The gearmotor of a mast lift hangs, shaft upward, beneath four spacers. This part connects the motor to them.

Datum: the motor's shaft axis.

- Motor: 42 mm diameter, 0.57 kg, with a centring boss of 22 mm diameter and 2 mm height. Four M4 threads, 8 mm deep, lie on a 17.5 mm radius at 0°, 90°, 180° and 270°.
- Spacers: 16 mm diameter, on a 28 mm radius at 45° to the motor's screws. An M6 screw comes up through each from below, with a 10 mm head.
- The motor's screws are M4 × 10, put in from above, and mustn't bottom.
- Torque: 0.18 N m. The coupling above takes 1 mm of offset.
- Dry, inside a closed column.
- Quantity: 100 a year.

Loads are small: 0.18 N m is under 3 N at each motor screw. What the part needs is a flat, stiff seat under four clamped M6 screws, so I cut it by laser from mild steel and zinc plate it.

Thickness follows from the motor's screws. At 4 mm, an M4 × 10 reaches 6 mm into threads 8 mm deep. The plate is also thicker than the 2 mm boss, which therefore doesn't stand out above it.

The outline is a 58 mm square with 9 mm corners. These run nearly concentric with the 6.6 mm spacer holes, support the whole 16 mm foot of each spacer and leave about 6 mm of metal outside the holes. The centre hole is 22.3 mm, so the boss centres the motor within 0.15 mm, well inside what the coupling takes. No bends or threads are needed.

The model, in build123d:

```python
"""Motor plate."""

import math
from build123d import *

BLOCK_BOLT_R = 28
MOTOR_PLATE_T, MOTOR_BOLT_R = 4, 17.5
CLEAR = {3: 3.4, 4: 4.5, 5: 5.5, 6: 6.6}
UP = (Align.CENTER, Align.CENTER, Align.MIN)
CUT = Mode.SUBTRACT
MIDDLE = [(0, 0)]


def sin(degrees):
    return math.sin(math.radians(degrees))


def cos(degrees):
    return math.cos(math.radians(degrees))


def polar(r, *angles):
    return [(r * cos(a), r * sin(a)) for a in angles]


def outline(points):
    """A face through corners (x, y) or (x, y, radius)."""
    corners, ends, edges = [Vector(*p[:2]) for p in points], [], []
    for k, (here, point) in enumerate(zip(corners, points)):
        if len(point) == 2:
            ends.append((here, here))
            edges.append(None)
            continue
        back, on = (corners[k - 1] - here).normalized(), (corners[(k + 1) % len(corners)] - here).normalized()
        half = back.get_angle(on) / 2
        reach = point[2] * cos(half) / sin(half)
        ends.append((here + back * reach, here + on * reach))
        edges.append(Edge.make_three_point_arc(ends[-1][0], here + (back + on).normalized() * point[2] * (1 / sin(half) - 1), ends[-1][1]))
    chain = [e for k, bend in enumerate(edges) for e in (Edge.make_line(ends[k - 1][1], ends[k][0]), bend) if e]
    face = Face(Wire(chain))
    return face if face.normal_at().Z > 0 else -face


def symmetric(*half):
    """The corners of the half on the +Y side, and their mirror images across the X axis."""
    return [*half, *((p[0], -p[1], *p[2:]) for p in reversed(half))]


def prism(face, z0, z1, mode=Mode.ADD, plane=Plane.XY):
    extrude(plane.offset(z0) * face, z1 - z0, dir=plane.z_dir, mode=mode)


def rounds(spots, d, z0, z1, mode=Mode.ADD):
    with Locations(*[(x, y, z0) for x, y in spots]):
        Cylinder(d / 2, z1 - z0, align=UP, mode=mode)


def holes(spots, d, z0, z1):
    rounds(spots, d, z0, z1, CUT)


def box_outline(length, width, r):
    return outline([(x, y, r) for x, y in symmetric((length / 2, width / 2), (-length / 2, width / 2))])


DIAGONALS, QUARTERS = (45, 135, 225, 315), (0, 90, 180, 270)

with BuildPart() as plate:
    prism(box_outline(58, 58, 9), 0, MOTOR_PLATE_T)
    holes(MIDDLE, 22.3, 0, MOTOR_PLATE_T)
    holes(polar(MOTOR_BOLT_R, *QUARTERS), CLEAR[4], 0, MOTOR_PLATE_T)
    holes(polar(BLOCK_BOLT_R, *DIAGONALS), CLEAR[6], 0, MOTOR_PLATE_T)

result = plate.part
```
